If a robot's elbow runs past its limit, this part takes the blow so that the castings survive. It is then thrown away and replaced.

- It sits on a flat lug on one link, with an M6 thread 10 mm deep in its middle, and meets a flat lug on the other, 153 mm from the joint's axis. Each lug covers a 32 mm circle.
- At first contact the two faces are 30 mm apart at the part's middle. Both are left as cast, and the draft of the one that it meets tilts it by 1.5° to the other.
- The drive can push with 4,900 N m at its peak. That must leave no mark.
- A full-speed overrun brings 0.5 kJ, to be absorbed within 14 mm; after that other parts touch.
- The lugs may see 60 kN at most.
- Replacement on site with one hand tool, working from the open side.
- Dusty air. There are two in each robot, 400 a year.

The drive's peak is 4,900 / 0.153 = 32 kN, and absorbing 0.5 kJ in 14 mm takes 36 kN on average. The part must stay elastic at the first and fold steadily just above it. A short, thin tube of mild steel does that, and S235 stretches far before it tears.

The cup is turned from bar, 32 mm across and 30 long, with a 24 mm bore. Its waist is turned down to a 1.75 mm wall. That section is 142 mm², so 32 kN gives 226 MPa. S235 guarantees only 225 MPa in bar of this thickness, so the bar must be bought with a tested yield somewhat above that, and the folding force confirmed by crushing samples.

Foot and rim keep the full 32 mm, to spread the force over the lugs. The rim can do so only on a parallel face. Left as cast, the lug that it meets has a draft that leaves a gap of 0.8 mm at one side, and 32 kN shortens the waist by only 0.03 mm. The cup would touch on one side and yield there below the drive's peak. A rim turned to the same slant wouldn't cure that, since no cast face is true to 0.03 mm. So the designer of that lug's casting is asked to add 3.5 mm of metal to the face, since the draft takes 0.4 mm at one edge and milling a cast face needs about 3 mm, and to have it milled parallel to the other, 30 mm from it at first contact. The lug under the foot is cast too, so it needs about 3 mm more metal and milling as well. The cup's rim is square to suit, and the cup relies on both milled faces to stay elastic at the drive's peak. On the lugs as they stand it misses that need, so no cups should be made before both are changed. One M6 screw through the floor holds the cup, and its head is reached through the open mouth. The floor is 6 mm thick, which gives the screw some length to stretch and keep its preload. Zinc plating guards against rust.

The part in build123d (millimetres):

```python
"""J3 crush cup."""

import math
from collections import namedtuple
from build123d import *

Crush = namedtuple("Crush", "r length wall")  # r: from the joint's axis
J3_CRUSH = Crush(153, 30, 1.75)
CRUSH_D = 32
CRUSH_BORE = 24
CRUSH_FOOT = 4
CRUSH_RIM = 3
CRUSH_FLOOR, CRUSH_SCREW = 6, (6, 14)  # the floor is as thick as the screw, which so stretches enough to keep its preload


def point(axis, u, v, w):
    """u, v across the axis and w along it: X takes y, z; Y takes x, z; Z takes x, y."""
    return Vector({"X": (w, u, v), "Y": (u, w, v), "Z": (u, v, w)}[axis])


def path(points, place):
    """A closed wire through the points; a list among them is a curve from the point before through its own points."""
    edges, last = [], place(*points[0])
    for step in [*points[1:], points[0]]:
        ends = [place(*p) for p in step] if isinstance(step, list) else [place(*step)]
        if len(ends) > 1:
            edges.append(Edge.make_three_point_arc(last, *ends) if len(ends) == 2 else Edge.make_spline([last, *ends]))
        elif (ends[0] - last).length > 1e-6:
            edges.append(Edge.make_line(last, ends[0]))
        last = ends[-1]
    return Wire(edges)


def spun(profile, axis="Z", centre=(0, 0)):
    """The profile (radius, w) revolved about the axis through centre."""
    face = Face(path(profile, lambda r, w: point(axis, centre[0] - r, centre[1], w)))
    return Solid.revolve(face, 360, Axis(point(axis, *centre, 0), point(axis, 0, 0, 1)))


CLEARANCE = {3: 3.4, 4: 4.5, 5: 5.5, 6: 6.6, 8: 9, 10: 11, 12: 13.5, 14: 15.5, 16: 17.5}


def broken(points):
    """The profile with a chamfer at each point that has a third number."""
    out = []
    for before, (r, w, *edge), after in zip([points[-1], *points], points, [*points[1:], points[0]]):
        out += [(r + edge[0] * (n[0] - r) / math.dist(n[:2], (r, w)), w + edge[0] * (n[1] - w) / math.dist(n[:2], (r, w))) for n in (before, after)] if edge else [(r, w)]
    return out


def turn(outside, inside, grooves=()):
    """Revolves the outline, both sides given from the low end up, and cuts the grooves (diameter from, to, z from, to)."""
    with BuildSketch(Plane.XZ) as half:
        Polygon(*broken([*outside, *inside[::-1]]), align=None)
    revolve(half.sketch, Axis.Z)
    for d0, d1, z0, z1 in grooves:
        add(spun([(d0 / 2, z0), (d1 / 2, z0), (d1 / 2, z1), (d0 / 2, z1)]), mode=Mode.SUBTRACT)


def crush_outline(cup):
    """A foot for the screw, a thin waist that folds, and a rim that spreads the blow."""
    hole, bore = CLEARANCE[CRUSH_SCREW[0]] / 2, CRUSH_BORE / 2
    return ([(CRUSH_D / 2, 0, 0.5), (CRUSH_D / 2, cup.length, 0.5)], [(hole, 0), (hole, CRUSH_FLOOR), (bore, CRUSH_FLOOR), (bore, cup.length, 0.5)],
            [(CRUSH_BORE + 2 * cup.wall, CRUSH_D + 2, CRUSH_FOOT, cup.length - CRUSH_RIM)])


with BuildPart() as cup:
    turn(*crush_outline(J3_CRUSH))

result = cup.part
```
